Closes the open back of a long power strip and carries its two hangers.

- Datum: x from the cord end, y from the centreline, z from the back. The case is 1490 mm long and 49 mm wide inside.
- Case walls have countersunk holes for M3 screws at z 10, seven a side, every 235.5 mm from x 38.5.
- Hangers fasten with M4 screws at x 65 and 1309.6, on the centreline.
- Feet of the two end brackets lie inside, with M3 threads at x 12, 62 and 1478, y ±15.
- An earth lead ends on an M5 stud at x 1040, y 15.
- Inner shelves start at z 15.3.
- A hanger may carry 330 N along the case, and 67 N pulling away from it.
- Cabinet air, 10 to 60 °C; 4,000 a year.

The side screws need something to bite inside the case, so the cover is a shallow U with flanges 15 mm high. That leaves 0.3 mm below the shelves. At 48.6 mm wide it has 0.2 mm of play a side.

It is punched and folded from 1.2 mm DC01 steel and powder coated. Sheet that thin holds little thread, so each tapped M3 hole is drawn into a collar, which doubles the thread to 2.4 mm. The flanges also stiffen the long sheet against a pull on a hanger.

Clinch nuts for the hangers go into 5.4 mm holes, and a clinch stud takes the earth lead. The six bracket holes are countersunk from outside, so the back stays flat against the rack. Countersinks and threads are masked from the powder, to let the screws earth the cover as well.

The part in FreeCAD (millimetres):

```python
"""Rear cover."""

import FreeCAD as App
import Part
from FreeCAD import Vector

LENGTH = 1490
WIDTH = 52
WALL = 1.5  # front channel
SHEET = 1.2  # this cover
INNER = WIDTH - 2 * WALL - 0.4  # width of all that sits in the channel, with room for the coat
CSK_D, COVER_SCREW_Z = 5.6, 10
COLLAR_H = 1.2
COVER_H = 15
COVER_SCREW_X = [LENGTH / 2 + 235.5 * i for i in range(-3, 4)]
BUTTON_X = [65, 65 + 1244.6]  # tool-less rack keyholes, 49 in apart
INLET_SCREWS = [(x, y) for x in (12, 62) for y in (-15, 15)]
FAR_SCREWS = [(12, -15), (12, 15)]
COVER_STUD = (1040, 15)


def rounded_box(width, z, radius):
    """Box along X from height z, its two long bottom edges rounded."""
    box = Part.makeBox(LENGTH, width, COVER_H, Vector(0, -width / 2, z))
    edges = [e for e in box.Edges if e.Length > width + 1 and e.CenterOfMass.z < z + 0.01]
    return box.makeFillet(radius, edges)


def collars(body, points, y, t, d=3):
    """Drawn and tapped collars on both sides; the outer faces, at -y and y, stay flat."""
    depth = t + COLLAR_H
    outer, holes = [], []
    for s in (-1, 1):
        inward = Vector(0, -s, 0)
        for x, z in points:
            start = Vector(x, s * y, z)
            outer.append(Part.makeCylinder((d + t) / 2, depth, start, inward))
            holes.append(Part.makeCylinder(d / 2, depth, start, inward))
    return body.multiFuse(outer).removeSplitter().cut(holes)


FOOT_SCREWS = INLET_SCREWS + [(LENGTH - x, y) for x, y in FAR_SCREWS]

inside = rounded_box(INNER - 2 * SHEET, SHEET, SHEET)
cover = rounded_box(INNER, 0, 2 * SHEET).cut(inside)
cover = collars(cover, [(x, COVER_SCREW_Z) for x in COVER_SCREW_X], INNER / 2, SHEET)

for x, y in FOOT_SCREWS:
    cover = cover.cut(Part.makeCylinder(4 / 2, SHEET, Vector(x, y, 0)))
    # 90 degree countersink from the underside
    cover = cover.cut(Part.makeCone(CSK_D / 2, 4 / 2, (CSK_D - 4) / 2, Vector(x, y, 0)))

web_holes = [Part.makeCylinder(5.4 / 2, SHEET, Vector(x, 0, 0)) for x in BUTTON_X]  # clinch nuts M4
web_holes.append(Part.makeCylinder(5 / 2, SHEET, Vector(*COVER_STUD, 0)))  # clinch stud M5
cover = cover.cut(web_holes)

result = cover.removeSplitter()
Part.show(result)
```
